We need the body of a small brushless motor that hangs under a gear deck in a steering servo; 3,000 a year. Heights are from the motor's rear face.

- Stator: 15.16 mm across, from 4.8 to 12.8 mm. Its end turns reach 14.1 mm and stay within 13.2 mm diameter. A key 3.96 mm wide stands out to 8.3 mm radius, from 4.8 to 6.3 mm.
- A sensor board's 3.9 mm tongue must line up with that key at 1.4 to 2.2 mm. The wires leave on the same side.
- Front bearing: 4 mm outside, 2 mm long, with a flange of 5 x 0.6 mm whose front lies at 14.5 mm.
- Rear cap: 15.78 mm across, 1 mm thick, flush with the rear.
- Deck: its face is at 17 mm, with a locating bore of 6.52 mm, 0.9 mm deep. Two M1.6 screws come through it, 5.5 mm either side of the axis and square to the key, and reach down to 14.5 mm.
- Beside it, on the same two sides as the screws: aluminium cradle faces curved to 17.1 mm diameter, which take the heat.

Short stalls give up to 26 W and 8.8 mN m.

The rotor runs true only if bearing, stator and cap share one axis, so this is a turned cup with all three seats bored from the rear. Aluminium 6061 carries the stall heat to the cradle.

The outside is 17 mm, which leaves 0.05 mm to each cradle face and a 0.9 mm wall over the stator. The bore narrows from 15.2 to 14.2 mm at 12.8 mm height. That shoulder stops the stator and still clears the end turns.

The front wall is 2.5 mm thick, so the M1.6 screws have their full reach in thread. The bearing is pressed into a 3.99 mm seat, with its flange against the wall's inner face. A 6.5 mm pilot, 0.8 mm high, centres the motor in the deck.

One milled notch, 4 mm wide and 6.4 mm high, takes the stator's key and the board's tongue, so it sets the timing between them. It is also the way out for the wires.

The model, in build123d:

```python
"""Motor housing."""

from collections import namedtuple
from functools import cache
from build123d import *

M16 = 1.6
Gear = namedtuple("Gear", "module teeth shift tip_d backlash angle", defaults=[0.01, 20])  # backlash comes off each gear's teeth
MOTOR_PINION = Gear(0.3, 10, 0.4, 3.8, 0.02)
FIRST_WHEEL = Gear(0.3, 47, -0.4, 14.45, 0.02)
THIRD_PINION = Gear(0.5, 9, 0.4, 5.8)
OUTPUT_WHEEL = Gear(0.5, 34, -0.4, 17.6)
SEAT_GRIP = 0.01
FINE_LEAD_IN = 0.15
LEAD_IN = 0.2


def centres(pinion, wheel):
    return wheel.module * (pinion.teeth + wheel.teeth) / 2


OUTPUT_X = 9
MIDDLE_X = OUTPUT_X - centres(THIRD_PINION, OUTPUT_WHEEL)
MOTOR_X = MIDDLE_X - centres(MOTOR_PINION, FIRST_WHEEL)
MOTOR_D, MOTOR_L, MOTOR_FRONT_T, MOTOR_SCREW_Y = 17, 17, 2.5, 5.5
PILOT_D, PILOT_H = 6.5, 0.8
STATOR_D = 15.2
STACK_H = 4.8
STACK_L = 8
COIL_ROOM_D = 14.2
MOTOR_BEARING = (1.5, 4, 2)
MOTOR_SEAT_D = MOTOR_BEARING[1] - SEAT_GRIP
CAP_D = 15.8
CAP_T = 1.0
NOTCH_W, NOTCH_H = 4, 6.4  # the leads' way out, and the keyway that times the stator to the Hall board
ON_FLOOR = (Align.CENTER, Align.CENTER, Align.MIN)
MOTOR_SCREWS = [(MOTOR_X, sy * MOTOR_SCREW_Y) for sy in (-1, 1)]


def turned(*points):
    """A half section through (diameter, z) points, to revolve about Z."""
    with BuildSketch(Plane.XZ) as section:
        Polygon(*[(d / 2, z) for d, z in points], align=None)
    return section.sketch.faces()[0]


def lead_in(d, size, way=1):
    """The chamfer at the mouth of a bore that runs up from z = 0, or down if way is -1."""
    return Solid.make_cone(d / 2 + size, d / 4, d / 4 + size, Plane((0, 0, 0), z_dir=(0, 0, way)))


@cache
def make_motor_housing():
    """Turned cup that holds the stator and the front bearing"""
    front, stack, nose = MOTOR_L - MOTOR_FRONT_T, STACK_H + STACK_L, MOTOR_L + PILOT_H
    with BuildPart() as housing:
        revolve(turned((CAP_D, 0), (MOTOR_D - 2 * LEAD_IN, 0), (MOTOR_D, LEAD_IN), (MOTOR_D, MOTOR_L), (PILOT_D, MOTOR_L), (PILOT_D, nose), (MOTOR_SEAT_D, nose),
                       (MOTOR_SEAT_D, front), (COIL_ROOM_D, front), (COIL_ROOM_D, stack), (STATOR_D, stack), (STATOR_D, CAP_T), (CAP_D, CAP_T)))
        for d, z, size in ((CAP_D, 0, LEAD_IN), (STATOR_D, CAP_T, FINE_LEAD_IN), (MOTOR_BEARING[1], front, FINE_LEAD_IN)):
            with Locations((0, 0, z)):
                add(lead_in(d, size), mode=Mode.SUBTRACT)
        with Locations((MOTOR_D / 2, 0)):
            Box(4, NOTCH_W, NOTCH_H, align=ON_FLOOR, mode=Mode.SUBTRACT)
        with Locations(*[(0, y, front) for _, y in MOTOR_SCREWS]):
            Cylinder(M16 / 2, MOTOR_FRONT_T, align=ON_FLOOR, mode=Mode.SUBTRACT)
    return housing.part


result = make_motor_housing()
```
